A robot arm's joints run against soft end stops, and this is the soft piece.

- It surrounds a solid steel post, 14 mm in diameter and 14 mm tall, with a 1 mm fillet at its foot. Post and piece stand on a flat face, the datum.
- A round steel peg, 24 mm in diameter, strikes from the side between 3 and 11 mm above the datum. In another position, a nearly flat aluminium flank strikes instead.
- At the end of normal travel, 8.7 mm remain between peg and post. The piece must not be touched there.
- It softens blows of about 2 J. Harder ones may go through to the post and ruin it, so it must be easy to replace.
- Indoors, with traces of grease.
- 600 a year.

The piece has to give sideways and spring back, so I take polyurethane of 90 Shore A. It is a plain ring, which can be bored and parted from rod; 600 a year need no mould.

The outside is 26 mm. That makes a wall of nearly 6 mm and leaves 2.7 mm free at the end of travel. A blow of 2 J spread over 4 mm of squeeze means a mean force of about 500 N.

The bore is 14.1 mm, which leaves 0.05 mm a side for glue on the post. A 1 mm chamfer at its lower end clears the post's fillet, so the ring sits flat. It is as tall as the post, 14 mm. The top edge is rounded by 3 mm, which starts at 11 mm, just where the peg's contact ends, so the peg always meets the full wall.

CAD program (FreeCAD, mm):

```python
"""Bumper."""

import FreeCAD as App
import Part
from FreeCAD import Vector

BUMPER_D = 26
BUMPER_H = 14
BUMPER_EDGE = 3
CORE_D = 14
CORE_ROOT = 1
GLUE_GAP = 0.1


def seat(body, d, depth, lead):
    """A bore with a lead-in."""
    bore = Part.makeCylinder(d / 2, depth)
    mouth = Part.makeCone(d / 2 + lead, d / 2, lead)
    return body.cut(bore).cut(mouth)


bumper = Part.makeCylinder(BUMPER_D / 2, BUMPER_H)
top_edge = [e for e in bumper.Edges if e.CenterOfMass.z > BUMPER_H - 0.01]
bumper = bumper.makeFillet(BUMPER_EDGE, top_edge)
bumper = seat(bumper, CORE_D + GLUE_GAP, BUMPER_H, CORE_ROOT)

result = bumper.removeSplitter()
Part.show(result)
```
